This part carries the motor inside a robot's wrist. Datum: z along the motor's axis, from the wrist centre toward the tool, mm.
- Wrist housing: bore Ø54, front face z = 56. The bore is closed all round only from about z = 39 forward; behind that the housing is hollow.
- Reducer: flange Ø69 seats at z = 58, body Ø50 reaches back to z = 43. Eight M3 screws on Ø61 pass on into the housing.
- Stator, bonded: Ø50, z 19 to 33, windings 4 longer at each end.
- Rotor bearing: 8 x 22 x 7, z 5 to 12, put in from the front.
- Brake: Ø46, face at z = 3, three M3 on Ø40, to be centred.
- Stator leads leave rearward on the -x side.
- Loads: 23 N m peak through the reducer's flange; motor heat must reach the housing.
- Rotor and stator must run true.
- Quantity: 400 a year.

Stator, reducer and bearing must share one axis, so their seats are bored in one chucking. That makes it a turned part. 6061 carries the stator's heat out to the wrist housing.

One Ø50.06 bore takes both the reducer's body and the stator, and a small step at z = 19 sets the stator's depth. The wall left inside the Ø54 housing is 1.9 mm. The housing supports it all round only in front of z = 39, so round the stator it stands almost free. It is still enough, because it carries only the torque of the motor or the brake, about 0.5 N m, which is 0.06 MPa of shear. The stator's heat goes forward through it: 13 mm from the stator's middle to the closed bore, at about 0.25 K per watt. A 2 mm flange is clamped between reducer and housing, so the wrist torque passes through the screwed joint and not through the thin wall.

The rear wall is 9 mm thick: 7 for the bearing and a 2 mm lip behind it. A rim 1.5 mm deep centres the brake. A 10 mm wide notch on the -x side opens into the stator's room for the leads.

The part in FreeCAD (millimetres):

```python
"""Motor sleeve."""

import FreeCAD as App
import Part
from FreeCAD import Vector
import math

LEAD_IN = 0.5  # chamfer on seats and pilots
SLIP = 0.06  # comes off the diameter of a pilot
BOND = 0.03
CLEAR = {2: 2.4, 2.5: 2.9, 3: 3.4, 4: 4.5, 5: 5.5, 12: 13.5}
REDUCER = {"od": 69, "pcd": 61, "n": 8}
WRIST_FACE = 56


def circle_of(pcd, n, z, start=0):
    angles = [math.radians(start + 360 * k / n) for k in range(n)]
    return [Vector(pcd / 2 * math.cos(a), pcd / 2 * math.sin(a), z) for a in angles]


def turned(profile):
    """A solid of revolution about Z from points (radius, z)."""
    points = [Vector(r, 0, z) for r, z in profile]
    face = Part.Face(Part.makePolygon(points + points[:1]))
    return face.revolve(Vector(0, 0, 0), Vector(0, 0, 1), 360)


SEAT6 = 58
SLEEVE_D, SLEEVE_END, SLEEVE_RIM = 54, 3, 1.5  # the motor sleeve of axis 6; its rim centres the brake


def eased(profile, corners, size=LEAD_IN):
    """A profile with a chamfer at each of the corners listed."""
    out = []
    for k, p in enumerate(profile):
        if k in corners:
            for q in (profile[k - 1], profile[(k + 1) % len(profile)]):
                out.append(tuple(u + (v - u) * size / math.dist(p, q) for u, v in zip(p, q)))
        else:
            out.append(p)
    return out


STATOR = (50, 35, 14, 19)
ROTOR_BEARING = (8, 22, 7)
END_WALL = 9
BRAKE = (46, 25, 40, 6)  # diameter, length, bolt circle, bore


def lead_notch():
    """Way for the leads: opens the stator's room rearward, on the -x side."""
    x, r, depth, run = -24, 5, 14.5, 8
    end = SLEEVE_END - SLEEVE_RIM
    z = end - 0.5
    a, b = Vector(x, r, z), Vector(x, -r, z)
    c, d = Vector(x - run, -r, z), Vector(x - run, r, z)
    outline = Part.Wire([
        Part.Arc(a, Vector(x + r, 0, z), b).toShape(),
        Part.LineSegment(b, c).toShape(),
        Part.LineSegment(c, d).toShape(),
        Part.LineSegment(d, a).toShape(),
    ])
    return Part.Face(outline).extrude(Vector(0, 0, depth + 0.5))


def sleeve_profile():
    r, bore, floor = (SLEEVE_D - SLIP) / 2, (STATOR[0] + SLIP) / 2, SLEEVE_END + END_WALL
    seat, lip, shoulder = (ROTOR_BEARING[1] + BOND) / 2, ROTOR_BEARING[1] / 2 - 1, floor - ROTOR_BEARING[2]
    pilot, end = (BRAKE[0] + BOND) / 2, SLEEVE_END - SLEEVE_RIM
    flange = REDUCER["od"] / 2
    return eased([
        (lip, SLEEVE_END), (pilot, SLEEVE_END), (pilot, end), (r, end),
        (r, WRIST_FACE), (flange, WRIST_FACE), (flange, SEAT6), (bore, SEAT6),
        (bore, STATOR[3]), (bore - 0.8, STATOR[3]), (bore - 0.8, floor),
        (seat, floor), (seat, shoulder), (lip, shoulder),
    ], (2, 3, 7, 11))


def sleeve_features():
    # flange screws
    tools = [Part.makeCylinder(CLEAR[3] / 2, SEAT6 - WRIST_FACE + 1, p)
             for p in circle_of(REDUCER["pcd"], REDUCER["n"], WRIST_FACE - 0.5)]
    # brake screws, M3 through the end wall
    tools += [Part.makeCylinder(3 / 2, END_WALL + 1, p)
              for p in circle_of(BRAKE[2], 3, SLEEVE_END - 0.5)]
    return tools + [lead_notch()]


profile = sleeve_profile()
features = sleeve_features()

piece = turned(profile)
for tool in features:
    piece = piece.cut(tool)

result = piece
Part.show(result)
```
